- End plate of a bridge that rolls along a rail and carries two side pushers.
- Datum: the rail's centre line, at the plate's middle. The rail is 50 mm wide, from -54 to +50 mm high, and 20 mm from the plate's inner face.
- Two 80 mm wheels roll on top, on pins with 16 mm shanks, at x = ±71, z = +90.
- One track roller below, with a 20 mm stud, at (0, -80).
- Two 40 x 100 mm beams end on the plate at x = ±75, z = +383, each with M10 threads 33 mm above and below its centre.
- A screw bearing with an 86 mm square flange, centred at (0, +383), sits on a carrier behind the plate and is fitted from outside.
- Rail clamp: a 16 mm lever hub at (60, -34), and M8 threads in its jaw at (60, -62) and (60, -82).
- Load: 600 N down.
- 60 a year.

One flat plate can carry all of this, so I use 10 mm S235, laser-cut, with the small and fitting holes made in a jig, then painted.

The beams' outer sides are 190 mm apart, and that is the width. The height runs from -102 to +438 mm, enough to surround the roller's stud at the bottom and the beams' bolts at the top.

The bearing passes through a notch 100 mm wide, open at the top and 105 mm deep. It clears the 86 mm flange by 7 mm a side and lets the bearing seat behind the plate.

Pin holes are 16.2 mm and the stud's hole 20 mm, as these set how the wheels run. Beam bolts get 11 mm, the jaw's screws 9 mm and the lever 18 mm.

The rail's middle is 45 mm from the plate, so 600 N bends it with 27 N m. Across the pin holes, 158 mm of steel sees about 10 MPa.

CAD program (CadQuery, mm):

```python
"""Far bridge plate. x counts from its middle; y is the height in the machine, where the rail's centre line, the brief's datum, lies at y = 1782."""

import cadquery as cq

SIDES = (-1, 1)
CLEAR = {4: 4.5, 5: 5.5, 6: 6.6, 8: 9, 10: 11, 12: 13.5, 16: 17.5}  # ISO 273 clearance holes
PLATE_T = 10
PIN_HOLE = 16.2
WHEEL_D = 80
FOLLOWER_D = 52
FOLLOWER_STUD = 20
HEAD_RAIL = (50, 100, 5)
HEAD_RAIL_Z = 1782
RAIL_STRIP_T = 4  # the track rollers run on this strip under each rail
WHEEL_Z = HEAD_RAIL_Z + HEAD_RAIL[1] / 2 + WHEEL_D / 2
RAIL_UNDER = HEAD_RAIL_Z - HEAD_RAIL[1] / 2 - RAIL_STRIP_T
UNDER_Z = RAIL_UNDER - FOLLOWER_D / 2 - 0.05
BRIDGE_LOCK_X = 60
LOCK_Z = 1748
JAW_SCREWS = (1700, 1720)
BRIDGE_W = 190
BRIDGE_Z = (1680, 2220)
BRIDGE_WHEELS = 71
NOTCH_W = 100
SCREW_Z = 2165
BRIDGE_BEAMS = 75
BRIDGE_BOLTS = 66


def grid(w, h, x=0, y=0):
    """The corners of a rectangle about (x, y); two points if a side is 0."""
    return sorted({(x + i * w / 2, y + k * h / 2) for i in SIDES for k in SIDES})


def holes(plate, d, *spots):
    """Round holes through the plate."""
    return plate.faces(">Z").workplane(origin=(0, 0, 0)).pushPoints(spots).hole(d)


def rectangle(x0, x1, y0, y1, radius):
    """A plate between these edges, with rounded corners."""
    return (
        cq.Workplane("XY")
        .center((x0 + x1) / 2, (y0 + y1) / 2)
        .rect(x1 - x0, y1 - y0)
        .extrude(PLATE_T)
        .edges("|Z")
        .fillet(radius)
    )


def lock_holes(x):
    """The holes that a plate has for a lock jaw and its lever."""
    return (18, [(x, LOCK_Z)]), (CLEAR[8], [(x, z) for z in JAW_SCREWS])


BRIDGE_BEAM_BOLTS = grid(2 * BRIDGE_BEAMS, BRIDGE_BOLTS, y=SCREW_Z)


def bridge_plate(*own):
    plate = rectangle(-BRIDGE_W / 2, BRIDGE_W / 2, *BRIDGE_Z, 8)
    plate = plate.cut(rectangle(-NOTCH_W / 2, NOTCH_W / 2, SCREW_Z - NOTCH_W / 2, SCREW_Z + NOTCH_W, 8))
    plate = holes(plate, CLEAR[10], *BRIDGE_BEAM_BOLTS)
    plate = holes(plate, PIN_HOLE, *grid(2 * BRIDGE_WHEELS, 0, y=WHEEL_Z))
    plate = holes(plate, FOLLOWER_STUD, (0, UNDER_Z))
    for d, spots in own:
        plate = holes(plate, d, *spots)
    return plate


result = bridge_plate(*lock_holes(BRIDGE_LOCK_X))
```
